Drops that run off the outside of a wafer-washing cup must not fall into a 34 mm cable opening in the deck below, so this part juts out from the cup as a roof over it. With the origin on the spindle's axis at the lower edge of the cup's hood, x pointing away from the operator and y towards the cassettes, the opening is centred at x -141, y -135 mm and lies about 280 mm down; the polypropylene hood that carries the part has a radius of 160 mm up to z 15 mm, then narrows to 150 mm at z 39 mm. The part rides 80 mm up and down with the cup, past a frame at x -180 mm, and bears only its own weight and splashes of ultrapure water; the yearly need is 80.

The roof is a flat ledge, 4 mm thick, that starts at the hood's 160 mm radius and runs out to x -172 and y -165 mm. Its free edges lie at least 13 mm beyond the opening, so water dripping from them misses it, and 8 mm remain to the frame.

Polypropylene suits pure water and can be welded to the hood, which is of the same material. At 80 a year the part is milled from a block, as a mould would not pay.

A ledge alone would touch the hood over only 4 mm of height. A 3 mm upright wall, curved to the hood over 32 degrees, raises the contact to 13 mm, up to where the hood begins to narrow. Above that a gap opens between wall and hood. A 16 mm window at the foot of the gap lets water out onto the ledge.

The model, in CadQuery:

```python
"""Cup wing. Heights are the machine's: the brief's z 0, the lower edge of the hood, is z 1205 (BASIN_TOP) here."""

import math
import cadquery as cq

CUP_R = 160
BASIN_TOP = 1205
RIM_Z = 1250


def polar(r, angle, z):
    return (r * math.cos(math.radians(angle)), r * math.sin(math.radians(angle)), z)


def sector(r0, r1, start, end, z0, z1):
    return (
        cq.Workplane("XZ")
        .moveTo(r0, z0)
        .lineTo(r1, z0)
        .lineTo(r1, z1)
        .lineTo(r0, z1)
        .close()
        .revolve(end - start, (0, 0, 0), (0, 1, 0))
        .rotate((0, 0, 0), (0, 0, 1), start)
    )


plate = (
    cq.Workplane("XY", origin=(-172, -165, BASIN_TOP + 2))
    .box(117, 70, 4, centered=False)
    .edges("|Z")
    .fillet(3)
)
cup = cq.Workplane("XY", origin=(0, 0, BASIN_TOP)).circle(CUP_R).extrude(RIM_Z - BASIN_TOP)
hole = (
    cq.Workplane(cq.Plane(polar(CUP_R - 5, 230, RIM_Z - 22), (0, 0, 1), polar(1, 230, 0)))
    .circle(16 / 2)
    .extrude(12)
)

wing = (
    plate.cut(cup)
    .union(sector(CUP_R, CUP_R + 3, 217, 249, BASIN_TOP + 6, RIM_Z - 5))
    .cut(hole)
)

result = wing
```
